This head joins two air cylinders end to end. Datum: the first tube's end; outward is positive.

- First tube: 19.05 bore, 20.83 outside. Once it is on the head, its end is rolled into an inward bead, radius 1.89, 17.95 across inside, 1.8 before the datum. A rubber ring, 15.9 across, may hit the head at −5; air must still pass.
- Second tube: 19.05 bore. Its 25 mm flare seats at 11.8, clamped by three #6-32 screws on a 30 circle, at 180 and ±64 degrees from the port.
- A 6.29 rod slides through, in a bush 11.11 × 6.35 and a U-cup 9.5 × 2.4.
- The second piston stops on the head at 19.2, pressing 294 N on a ring between 16.4 and 17.9 across. The space before it must breathe.
- A #10-32 port feeds the first tube.

Pressure is 10.3 bar. Stay within 17.4 of the axis, where the actuator's mounting faces lie.

Nearly every surface is round about one axis, so the head is turned from 6061 in two set-ups, then drilled and anodised.

A 19.0 spigot 5 long enters the first tube, with a groove for its bead. The groove is wetted with anaerobic sealant before the tube is rolled into it, which makes the joint airtight. A nose of the same diameter runs from 11.8 to 19.2; it centres the second tube and is the piston's seat, at about 7 MPa. The rim between is 34.8 across, just enough for the three tapped holes, with 0.65 of metal outside their threads.

The U-cup and then the bush go in from the nose. Beyond them an 8 mm way leaves room round the rod. The port is drilled into that way, so air runs along the rod to the first tube. A slot 2 wide and 1 deep across the spigot's end lets it past a seated rubber ring.

A 1.5 vent starts in the nose at radius 7.1, inside the piston's contact ring, and leaves through the rim.

The part in build123d (millimetres):

```python
"""Middle head."""

from math import cos, radians, sin, tan
from build123d import *

INCH = 25.4
UNC_6 = (3.5, INCH / 32, 2.7)  # #6-32, flange screws
UNF_10 = (4.83, INCH / 32, 4.05)  # #10-32, air port
DRILL_POINT = 140
LEAD_IN = 0.3
BORE = 19.05  # 3/4 inch
TUBE_D = 20.83  # 0.82 inch
WALL = (TUBE_D - BORE) / 2
ROLL_AT, ROLL_DEPTH, ROLL_R = 1.8, 0.55, 1  # the rolled groove, from the tube's end
BEAD_R = ROLL_R + WALL
ROLL_CENTRE = TUBE_D / 2 - ROLL_DEPTH + ROLL_R
SPIGOT_D, SPIGOT_L, SPIGOT_CHAMFER = 19, 5, 0.5
BOLT_CIRCLE, FRONT_BOLT, BACK_BOLT = 30, 64, 180  # the angles are in degrees from the port
HEAD_D, HEAD_T, NECK_L, NECK_R, RIM_CHAMFER = 34.8, 10.7, 1.1, 0.8, 0.4
HEAD_FACE = NECK_L + HEAD_T
HEAD_PORT_AT = NECK_L + HEAD_T / 2
SPOT_D, HEAD_SPOT_DEPTH = 8.3, 0.6
HEAD_PORT_THREAD = 6.5
NOSE_L = 7.4  # centres the stop tube
NOSE_END = HEAD_FACE + NOSE_L
ROD_WAY_D = 8
ROD_BUSH_D, ROD_BUSH_L = 11.11, 6.35  # sleeve bearing 1/4 x 7/16 x 1/4 inch
ROD_SEAL_D = 9.5
ROD_SEAL_POCKET = 2.9
AIR_SLOT_W, AIR_SLOT_DEPTH = 2, 1  # lets the air past a seated bumper ring
VENT_D, VENT_R, VENT_ANGLE, VENT_AT = 1.5, 7.1, 120, 9.5
VENT_ALONG, VENT_ACROSS = NOSE_END - VENT_AT + VENT_D, HEAD_D / 2 - VENT_R
BASE = (Align.CENTER, Align.CENTER, Align.MIN)
TOP = (Align.CENTER, Align.CENTER, Align.MAX)
BOLT_SPOTS = [(BOLT_CIRCLE / 2 * cos(a), BOLT_CIRCLE / 2 * sin(a)) for a in map(radians, (FRONT_BOLT, BACK_BOLT, -FRONT_BOLT))]


def rims(part, d):
    """The circular edges of diameter d."""
    return part.edges().filter_by(GeomType.CIRCLE).filter_by(lambda e: abs(2 * e.radius - d) < 1e-4)


def point_length(d):
    return d / 2 / tan(radians(DRILL_POINT / 2))


def drilled(d, depth, thread_d=0, thread_depth=0, flat=False):
    """The room of a blind hole, mouth on z = 0, down -z, with its thread at the major diameter."""
    with BuildPart(mode=Mode.PRIVATE) as hole:
        Cylinder(d / 2, depth, align=TOP)
        if not flat:
            with Locations((0, 0, -depth)):
                Cone(0, d / 2, point_length(d), align=TOP)
        if thread_d:
            Cylinder(thread_d / 2, thread_depth, align=TOP)
    return hole.part


def roll_groove():
    """The room in a spigot that the tube is rolled into; the shoulder is on z = 0."""
    with BuildPart(mode=Mode.PRIVATE) as groove:
        with BuildSketch(Plane.XZ) as section:
            with Locations((ROLL_CENTRE, -ROLL_AT)):
                Circle(BEAD_R)
            Rectangle(SPIGOT_D + 0.2, 4 * SPIGOT_L, mode=Mode.INTERSECT)
        revolve(section.sketch, Axis.Z)
    return groove.part


with BuildPart() as head:
    Cylinder(SPIGOT_D / 2, SPIGOT_L, align=TOP)
    Cylinder(TUBE_D / 2, NECK_L, align=BASE)
    with Locations((0, 0, NECK_L)):
        Cylinder(HEAD_D / 2, HEAD_T, align=BASE)
    with Locations((0, 0, HEAD_FACE)):
        Cylinder(SPIGOT_D / 2, NOSE_L, align=BASE)
    chamfer(rims(head, HEAD_D), RIM_CHAMFER)
    fillet(rims(head, TUBE_D).sort_by(Axis.Z)[-1], NECK_R)
    ends = rims(head, SPIGOT_D).sort_by(Axis.Z)
    chamfer([ends[0], ends[-1]], SPIGOT_CHAMFER)
    add(roll_groove(), mode=Mode.SUBTRACT)
    with Locations((0, 0, -SPIGOT_L)):
        Box(TUBE_D, AIR_SLOT_W, AIR_SLOT_DEPTH, align=BASE, mode=Mode.SUBTRACT)

    # Rod bush, rod seal, and the air's way along the rod
    with Locations((0, 0, NOSE_END)):
        Hole(ROD_BUSH_D / 2, ROD_BUSH_L)
        Hole(ROD_SEAL_D / 2, ROD_BUSH_L + ROD_SEAL_POCKET)
        Hole(ROD_WAY_D / 2)
    chamfer([rims(head, d).sort_by(Axis.Z)[-1] for d in (ROD_BUSH_D, ROD_SEAL_D)], LEAD_IN)
    with Locations(*BOLT_SPOTS):
        Hole(UNC_6[0] / 2)

    # Main port, #10-32 UNF
    with Locations(Plane((HEAD_D / 2 - HEAD_SPOT_DEPTH, 0, HEAD_PORT_AT), z_dir=(1, 0, 0))):
        Cylinder(SPOT_D / 2, HEAD_SPOT_DEPTH, align=BASE, mode=Mode.SUBTRACT)
        add(drilled(UNF_10[2], HEAD_D / 2 - HEAD_SPOT_DEPTH, UNF_10[0], HEAD_PORT_THREAD, flat=True), mode=Mode.SUBTRACT)

    # Vent of the room before the stop piston
    with Locations(Rot(0, 0, VENT_ANGLE)):
        with Locations((VENT_R, 0, NOSE_END)):
            add(drilled(VENT_D, VENT_ALONG), mode=Mode.SUBTRACT)
        with Locations(Plane((HEAD_D / 2, 0, VENT_AT), z_dir=(1, 0, 0))):
            add(drilled(VENT_D, VENT_ACROSS), mode=Mode.SUBTRACT)

result = head.part
```
